- Closes the rear of a servo motor over its encoder. The motor ships by parcel, and this end takes the knocks. Hose-proof.
- Zero is the cover's rim, which presses a gasket on the motor's bracket; y points up.
- Bracket: 60 mm square with corner channels 10.5 mm deep, root radius 5.5 mm. A round step, 53 mm across, stands 1.1 mm into the cover and centres it. M3 threads at (-26, 15.5) and each 90 degrees on.
- Inside: a board 46 mm across at 14.5 mm; a plug on it reaches 23.4 mm, and its wires need 5 mm more to loop.
- On top, 6.9 mm from the rim: a cable outlet with a sole of 23.4 x 11.4 mm. A 7 mm cable passes in, between two M2.5 screws 8.4 mm to each side.
- The motor's length limit allows 46 mm.
- 20,000 a year.

A thin closed box with bosses, made 20,000 times and dropped in parcels, calls for a die casting in A380. It is 31.1 mm long: 23.4 mm to the plug, 5.7 mm for the wires and a 2 mm end wall.

The outside follows the bracket's outline, so the corner channels run through to the rear. Walls start at 1.8 mm. The outside has 0.9 degrees of draft and the inside 1.7, so the walls thicken toward the end, where knocks land.

Four bosses run from the M3 screws' heads to the rim, and so their clamping force goes straight to the gasket. The heads sit in recesses 4.2 mm deep, below the end face.

The side wall is too thin to thread, so two pads inside thicken it to about 4.5 mm for the outlet's M2.5 screws. The cable's hole between them is 7.2 mm. Only the rim is faced; the outlet's soft seal can take up the top's draft and cast surface.

The part in FreeCAD (millimetres):

```python
"""Encoder cover."""

import math
import FreeCAD as App
import Part
from FreeCAD import Vector

SIDE = 60
CHANNEL, CHANNEL_R, LOBE_R = 10.5, 5.5, 3  # corner channels for the mounting screws
BRACKET_BACK = 93
LENGTH = 124.5
STOCK = 0.4
DRAFT_IN = 3
CAST_R = 0.8
LOBE_SCREW = (26, 15.5)  # tie screws and cover screws take alternate lobes
GASKET_GAP = 0.4
COVER_AT = BRACKET_BACK + GASKET_GAP
COVER_L, COVER_DRAFT, COVER_EDGE_R = LENGTH - COVER_AT, 0.9, 0.8
COVER_RECESS_R, COVER_RECESS_DEPTH = 3.4, 4.2
COVER_WALL, COVER_END_WALL, COVER_DRAFT_IN, COVER_BOSS_R, COVER_HOLE = 1.8, 2, 1.7, 3.6, 3.5
COVER_PAD_W, COVER_PAD_AT, COVER_PAD_Y = 5.4, 3, 25.4
SIGNAL_AT = 100.3
SIGNAL_SCREW_X = 8.4
SIGNAL_HOLE = 7.2


def tan(angle):
    return math.tan(math.radians(angle))


def rounded(corners, z):
    """A closed wire through square corners (x, y, radius)."""
    arcs = []
    for i, (x, y, r) in enumerate(corners):
        before, after = corners[i - 1], corners[(i + 1) % len(corners)]
        p = Vector(x, y, z)
        u = (Vector(before[0], before[1], z) - p).normalize()
        v = (Vector(after[0], after[1], z) - p).normalize()
        middle = p + (u + v) * (r * (1 - math.sqrt(0.5)))
        arcs.append((p + u * r, middle, p + v * r))
    edges = []
    for i, (start, middle, end) in enumerate(arcs):
        edges.append(Part.LineSegment(arcs[i - 1][2], start).toShape())
        edges.append(Part.Arc(start, middle, end).toShape())
    return Part.Wire(edges)


def rectangle(x, y, length, width, r, z):
    """A rounded rectangle centred on x, y."""
    a, b = length / 2, width / 2
    return rounded([(x - a, y - b, r), (x + a, y - b, r), (x + a, y + b, r), (x - a, y + b, r)], z)


def body_outline(z=0, inset=0, lobe_r=LOBE_R):
    """The square with its four corner channels."""
    half = SIDE / 2 - inset
    root = half - CHANNEL
    root_r = CHANNEL_R + inset
    return rounded([
        (half, -root, lobe_r), (half, root, lobe_r), (root, root, root_r),
        (root, half, lobe_r), (-root, half, lobe_r), (-root, root, root_r),
        (-half, root, lobe_r), (-half, -root, lobe_r), (-root, -root, root_r),
        (-root, -half, lobe_r), (root, -half, lobe_r), (root, -root, root_r),
    ], z)


def drafted(outline, z, length, angle):
    """The outline(z, inset) drawn out along z, up or down, narrowing by the draft angle."""
    return Part.makeLoft([outline(z, 0), outline(z + length, abs(length) * tan(angle))], True, True)


def round_end(shape, z, r):
    """Rounds the edges of the end face at height z."""
    return shape.makeFillet(r, [e for e in shape.Edges if abs(e.CenterOfMass.z - z) < 0.001])


def around(shape):
    """Four copies around the z axis."""
    return [shape.rotated(Vector(0, 0, 0), Vector(0, 0, 1), a) for a in range(0, 360, 90)]


def screw_seat(r):
    """The outline around a cover screw, open to the side and to the channel."""
    def outline(z, inset):
        size = SIDE / 4
        x = LOBE_SCREW[0] - r + size / 2
        y = r - LOBE_SCREW[1] - size / 2
        return rectangle(x, y, size - 2 * inset, size - 2 * inset, r - inset, z)
    return outline


def pad(x, length):
    def outline(z, inset):
        return rectangle(x, COVER_PAD_Y + COVER_PAD_W / 2, length - 2 * inset, COVER_PAD_W - 2 * inset, CAST_R - inset, z)
    return outline


def cover_casting():
    """z = 0 is the faced rim."""
    seat, ceiling = COVER_L - COVER_RECESS_DEPTH, COVER_L - COVER_END_WALL

    room = drafted(lambda z, inset: body_outline(z, COVER_WALL + inset, 2 - inset), -STOCK, ceiling + STOCK, COVER_DRAFT_IN)
    room = room.cut(around(drafted(screw_seat(COVER_BOSS_R), -STOCK, ceiling + STOCK, -COVER_DRAFT_IN)))
    room = round_end(room, ceiling, CAST_R)
    pads = [
        drafted(pad(-SIGNAL_SCREW_X, COVER_PAD_W), COVER_PAD_AT, ceiling, -COVER_DRAFT),
        drafted(pad(SIGNAL_SCREW_X + COVER_PAD_W / 4, 1.5 * COVER_PAD_W), COVER_PAD_AT, ceiling, -COVER_DRAFT),  # joins the screw's boss
    ]
    room = room.cut(pads)
    room = room.cut(around(drafted(screw_seat(COVER_RECESS_R + COVER_WALL), seat - COVER_END_WALL, COVER_RECESS_DEPTH + 1, -DRAFT_IN)))

    casting = drafted(lambda z, inset: body_outline(z, inset, LOBE_R - inset), -STOCK, COVER_L + STOCK, COVER_DRAFT)
    casting = round_end(casting, COVER_L, COVER_EDGE_R)
    recess = drafted(screw_seat(COVER_RECESS_R + COVER_RECESS_DEPTH * tan(DRAFT_IN)), COVER_L, -COVER_RECESS_DEPTH, DRAFT_IN)
    casting = casting.cut(around(round_end(recess, seat, 0.5)))
    return casting.cut(room)


SIGNAL_SEAT = Vector(0, SIDE / 2 - (SIGNAL_AT - COVER_AT + STOCK) * tan(COVER_DRAFT), SIGNAL_AT - COVER_AT)
SIGNAL_AXIS = Vector(0, math.cos(math.radians(COVER_DRAFT)), math.sin(math.radians(COVER_DRAFT)))


def signal_hole(x, d):
    """A hole square to the drafted wall."""
    depth = SIDE / 4
    return Part.makeCylinder(d / 2, depth, SIGNAL_SEAT + Vector(x, 0, 0) - SIGNAL_AXIS * (depth / 2), SIGNAL_AXIS)


cover = cover_casting()
cover = cover.cut(Part.makeBox(2 * SIDE, 2 * SIDE, SIDE, Vector(-SIDE, -SIDE, -SIDE)))
cover = cover.cut(around(Part.makeCylinder(COVER_HOLE / 2, COVER_L, Vector(LOBE_SCREW[0], -LOBE_SCREW[1], 0))))
cover = cover.cut([
    signal_hole(0, SIGNAL_HOLE),
    signal_hole(-SIGNAL_SCREW_X, 2.5),  # M2.5
    signal_hole(SIGNAL_SCREW_X, 2.5),
])

result = cover.removeSplitter()
Part.show(result)
```
